- Closes the input end of a strain-wave gear in a robot's leg, and carries its input shaft.
- Datum: the inner face of a 5 mm link plate, which has a 22 mm bore and eight M3 screws on a 62 mm circle.
- The gear's fixed ring, 70 mm across, begins 10.5 mm behind the datum. It has a 54 mm recess 1.5 mm deep. A flexible cup, 50 mm across, begins 1.6 mm further in.
- Shaft: 8 mm, in two sealed bearings 8 x 16 x 5. A pulley hub bears on the outer one, 6 mm in front of the datum. The wave generator bears on the inner one, 5 mm behind.
- The belt pulls 12.5 mm in front of the datum, with 21 N rated and twice that at peak.
- Joint torque peaks at 100 N m. Grease inside; 24 a year.

The spigots and bearing seats lie on both faces and must run true to each other, or the gear runs roughly. A lathe does that in two settings, the second gripped on a finished diameter. So this is a turned part in 7075, with the eight screw holes drilled in a jig.

The two bearings sit back to back, each side of a 1 mm rib. The rib locates both outer rings, so pulley and wave generator clamp the shaft endways without spacers. The outer bearing lies in a 22 mm boss that also centres the cover in the link plate. This brings it close under the belt's pull.

The flange is 10.5 mm thick at the screws, where it passes the joint's torque: 100 N m at 31 mm over eight screws is about 400 N each. Inside, I hollow it to a 5 mm web, which makes room for the wave generator. The rear spigot is 1.2 mm high, 0.4 mm short of the flexible cup.

The part in build123d (millimetres):

```python
"""Input cover 20."""

import math
from collections import namedtuple
from build123d import *

PITCH = {3: 0.5, 4: 0.7, 5: 0.8, 6: 1, 8: 1.25}  # ISO 261, coarse
CLEAR = {3: 3.4, 4: 4.5, 5: 5.5, 6: 6.6}  # ISO 273, medium
BEARINGS = {686: (6, 13, 5, 8.2), 688: (8, 16, 5, 10.6), 6801: (12, 21, 5, 14.9)}  # bore, outside, width, inner ring
BRIDGE_BEARING, SMALL_BEARING, PIVOT_BEARING = BEARINGS.values()
LEAD_IN = 0.4
SLIP = 0.03
TIGHT = 0.01
Ring = namedtuple("Ring", "bore d circle race out_circle out_m tilt grams")
RING_20 = Ring(14, 70, 64, 50, 32, 6, 91, (140, 160))
Gear = namedtuple("Gear", "d circle screws pilot cover spline cup_d cup boss_d cup_bore cup_circle ring stand_off grams")
SIZE_20 = Gear(70, 62, 8, 54, 10.5, 7.5, 50, 21.5, 32, 16, 24, RING_20, 7.5, (135, 30, 90))
COVER_BOSS, COVER_LIP, COVER_RIB, SPIGOT = 22, 14, 1, 1.2  # the rib between the two input bearings locates the shaft both ways
spline_face = lambda g: -g.cover
Z = Vector(0, 0, 1)
ON_BASE = (Align.CENTER, Align.CENTER, Align.MIN)
Drilling = namedtuple("Drilling", "kind at along d depth pitch")
hole_table = []  # every drilled, reamed and tapped hole, as it is modelled


def polar(r, angle, x=0, y=0):
    return x + r * math.cos(math.radians(angle)), y + r * math.sin(math.radians(angle))


def ring_of(d, count, start=0, x=0, y=0):
    return [polar(d / 2, start + 360 * k / count, x, y) for k in range(count)]


def at_z(points, z):
    return [(x, y, z) for x, y in points]


def stack_holes(g, turn=0, x=0, y=0):
    return ring_of(g.circle, g.screws, turn + 180 / g.screws, x, y)


def sink(points, d, depth, along=-Z):
    with Locations(*[Plane(p, z_dir=along) for p in points]):
        Cylinder(d / 2, depth, align=ON_BASE, mode=Mode.SUBTRACT)


def drill(points, d, depth, along=-Z, kind="drill", pitch=None):
    """Holes from these points; kind: drill, ream, counterbore or tap (through)."""
    sink(points, d, depth, along)
    hole_table.extend(Drilling(kind, Vector(p), along, d, depth, pitch or PITCH.get(d)) for p in points)


def chamfered(profile):
    """The corners of a turned section (r, z) or (r, z, chamfer), with the chamfers worked in."""
    points = []
    for before, corner, after in zip(profile[-1:] + profile, profile, profile[1:] + profile[:1]):
        here = Vector(*corner[:2])
        points += [here + (Vector(*other[:2]) - here).normalized() * corner[2] for other in (before, after)] if len(corner) > 2 else [here]
    return [(p.X, p.Y) for p in points]


def section(profile):
    """The half section of a turned piece, to be revolved about Z."""
    with BuildSketch(Plane.XZ) as sketch:
        with BuildLine():
            Polyline(*chamfered(profile), close=True)
        make_face()
    return sketch.sketch


HUB_Z = COVER_RIB + SMALL_BEARING[2]  # the pulley's hub lies on the outer input bearing


def cover_profile(g):
    bore, outside, width, _ = SMALL_BEARING
    pilot, boss, rim, seat = (g.pilot - SLIP) / 2, (COVER_BOSS - SLIP) / 2, spline_face(g) - SPIGOT, (outside - TIGHT) / 2
    return [(seat, HUB_Z, LEAD_IN), (boss, HUB_Z, LEAD_IN), (boss, 0), (g.d / 2, 0, LEAD_IN), (g.d / 2, spline_face(g), LEAD_IN), (pilot, spline_face(g)), (pilot, rim, LEAD_IN),
            (pilot - 3, rim), (pilot - 3, -width), (seat, -width, LEAD_IN), (seat, 0), (COVER_LIP / 2, 0), (COVER_LIP / 2, COVER_RIB), (seat, COVER_RIB)]


g = SIZE_20
profile = cover_profile(SIZE_20)
top = 0
bottom = spline_face(SIZE_20)

with BuildPart() as ring:
    revolve(section(profile), Axis.Z)
    drill(at_z(stack_holes(g), top), CLEAR[3], top - bottom)

result = ring.part
```
